If a child holds the toy's leg, the drive must click over harmlessly instead of stripping its gears. This part is the half of that clutch that is fixed to the 2.5 mm steel shaft, which is knurled for it. Taking the acetal clutch gear's front face as zero, that gear is pressed forward onto this part with 7.7 N, and its 1.5 mm web can be grooved to match between radii of 2.9 and 4.7 mm. A 4.3 mm spacer round the shaft ends at zero and serves as a stop. The housing leaves a pocket 11 mm across, closed 4.85 mm ahead. The drive needs up to 38 mN·m at 100 rpm, and slip should come near 58 mN·m. The toy sells 200,000 a year, with one in each.

Slip torque comes from the spring, the ridges' radius and their slope. I use six radial ridges, 0.6 mm high, with 45° flanks, between radii of 3 and 4.6 mm. At a mean radius of 3.8 mm, 7.7 N gives 58 mN·m if friction is about 0.33. At 0.2 it would slip at 44 mN·m, still above the 38 needed. The flanks slope alike on both sides, so the clutch also gives way when the leg is forced backward.

The dog is nylon because it rubs on an acetal gear. It is moulded with the ridges on a disc 10 mm across and 1.6 mm thick.

A hub of about 5 mm makes the grip on the shaft 4.1 mm long between its lead-ins, with a 2.45 mm bore on the knurl. The disc's back meets the spacer, so pressing it home sets the spring's length without measuring. The hub ends 0.15 mm from the housing, and its gate is sunk 0.5 mm there so that the stub cannot touch.

CAD program (CadQuery, mm):

```python
"""Clutch dog. z points ahead; the clutch gear's front face, zero in the brief, lies at z = 0.9."""

import math
import cadquery as cq

LEVELS = [(-9.1, -7.1), (-6.8, -4.8), (-4.5, -2.5), (-1.6, 0.9)]  # back and front faces of the gear train's four wheels; the last is the clutch gear
GATE_SINK = 0.5  # a pin gate in a face that runs lies in a pocket, so that its stub leaves the end play free
DOG_GATE = (0, 2)
PRESS = 0.05
SHAFT_D = 2.5
DOG_D, DOG_TEETH, DOG_TOOTH_H, DOG_FRONT = 10, 6, 0.6, 5.6

DOG_BACK = LEVELS[3][1]


def gate_pocket(at, face, d=1.4):
    length = GATE_SINK + 1
    return cq.Workplane(obj=cq.Solid.makeCone(
        d / 2, d / 2 + length * math.tan(math.radians(5)), length, cq.Vector(*at, face - GATE_SINK), cq.Vector(0, 0, 1),
    ))


def dog_ridges():
    """Radial ridges with 45 degree flanks, which ride out of their grooves under overload."""
    h = DOG_TOOTH_H
    ridge = (
        cq.Workplane("YZ", origin=(3, 0, 0))
        .polyline([(-h - 0.45, DOG_BACK + 0.2), (h + 0.45, DOG_BACK + 0.2), (0.25, DOG_BACK - h), (-0.25, DOG_BACK - h)])
        .close()
        .extrude(DOG_D / 2 - 0.4 - 3)
    )
    return [ridge.rotate((0, 0, 0), (0, 0, 1), k * 360 / DOG_TEETH) for k in range(DOG_TEETH)]


bore = (SHAFT_D - PRESS) / 2

dog = (
    cq.Workplane("XZ")
    .polyline([
        (bore + 0.25, DOG_BACK), (DOG_D / 2, DOG_BACK), (DOG_D / 2, DOG_BACK + 1.6), (2.6, DOG_BACK + 1.6), (2.55, DOG_FRONT),
        (bore + 0.25, DOG_FRONT), (bore, DOG_FRONT - 0.3), (bore, DOG_BACK + 0.3),
    ])
    .close()
    .revolve(360, (0, 0, 0), (0, 1, 0))
    .edges("%CIRCLE")
    .filter(lambda e: abs(e.radius() - 2.6) < 1e-3)
    .fillet(0.5)
)
for ridge in dog_ridges():
    dog = dog.union(ridge)
dog = dog.cut(gate_pocket(DOG_GATE, DOG_FRONT))

result = dog
```
